Please draw the piece that sits between the furnace's long-travel carriage and the cross slide above it. The slide's flat underside has to lie 8 mm above the carriage.

Datum is the middle of the carriage, level with its top, x along its travel. That top is 100 mm long and runs from y −37 to 46. It has an open pocket, 84 × 35 mm, in the middle, and four tapped M4 holes at x ±44, y ±28. The slide's screws come down through your part into those holes. The slide's underside covers the full length, and y −41 to 43.

About 2 kg rides on it, and a stalled drive can push with 780 N along x. Ten a year.

With two flat faces 8 mm apart and four screws passing through, this can stay a plain plate of 6061. The faces must be parallel, since any wedge tilts the slide, so both are milled.

It measures 96 × 79 mm. That keeps it 2 mm inside each end of the carriage, spans the open pocket, and leaves 9 mm of metal between the screw holes and the long edges. On the −y side it overhangs the carriage's top by 2.5 mm, which does no harm.

The holes are 4.5 mm, plain clearance for M4. There are no pins: the slide is squared up by hand before the screws are tightened, and friction under four M4 screws holds it.

The model, in build123d:

```python
"""Adapter. z = 0 lies 55 mm below the carriage's top, so the plate runs from z = 55 to 63; x and y count from the datum."""

from collections import namedtuple
from functools import cache
from build123d import *

def both(half):
    """From -half to +half."""
    return (-half, half)


def grid(us, vs):
    return [(u, v) for u in us for v in vs]


Metric = namedtuple("Metric", "pitch clear head sink key")
METRIC = {2: Metric(0.4, 2.4, 3.8, 4.3, 1.5), 2.5: Metric(0.45, 2.9, 4.5, 5, 2), 3: Metric(0.5, 3.4, 5.5, 6, 2.5),
          4: Metric(0.7, 4.5, 7, 7.5, 3), 6: Metric(1, 6.6, 10, 11, 5), 8: Metric(1.25, 9, 13, 14, 6)}
Screws = namedtuple("Screws", "size length side seat joint points kind", defaults=["Screw"])
CARRIAGE_Z = (14, 55)
ADAPTER = (96, 79, 8)
ADAPTER_SCREWS = Screws(4, 20, "+z", CARRIAGE_Z[1] + 13.5, CARRIAGE_Z[1], grid(both(44), both(28)))
HERE = Location()
SIDES = {"+x": (1, 0, 0), "-x": (-1, 0, 0), "+y": (0, 1, 0), "-y": (0, -1, 0), "+z": (0, 0, 1), "-z": (0, 0, -1)}
HANGING = (Align.CENTER, Align.CENTER, Align.MAX)
CUT = Mode.SUBTRACT


def spots(side, level, points, at=HERE):
    """Places on the face that looks toward side; points are the other two coordinates in the order x, y, z."""
    axis = "xyz".index(side[1])
    across = (0, 1, 0) if axis == 0 else (1, 0, 0)
    return [at * Plane((*point[:axis], level, *point[axis:]), x_dir=across, z_dir=SIDES[side]).location for point in points]


def block(x, y, z, mode=Mode.ADD):
    """A box between three spans."""
    with Locations([tuple(sum(span) / 2 for span in (x, y, z))]):
        Box(*(abs(span[1] - span[0]) for span in (x, y, z)), mode=mode)


def drill(places, d, depth):
    with Locations(places):
        Cylinder(d / 2, depth, align=HANGING, mode=CUT)


def clear(screws, at=HERE, sink=0):
    """The clearance holes of a set of screws, counterbored by sink."""
    drill(spots(screws.side, screws.seat, screws.points, at), METRIC[screws.size].clear, abs(screws.seat - screws.joint))
    if sink:
        drill([place * Pos(0, 0, sink) for place in spots(screws.side, screws.seat, screws.points, at)], METRIC[screws.size].sink, sink)


@cache
def make_adapter():
    z = (CARRIAGE_Z[1], CARRIAGE_Z[1] + ADAPTER[2])
    with BuildPart() as part:
        block(both(ADAPTER[0] / 2), both(ADAPTER[1] / 2), z)
        clear(ADAPTER_SCREWS)
    return part.part


result = make_adapter()
```
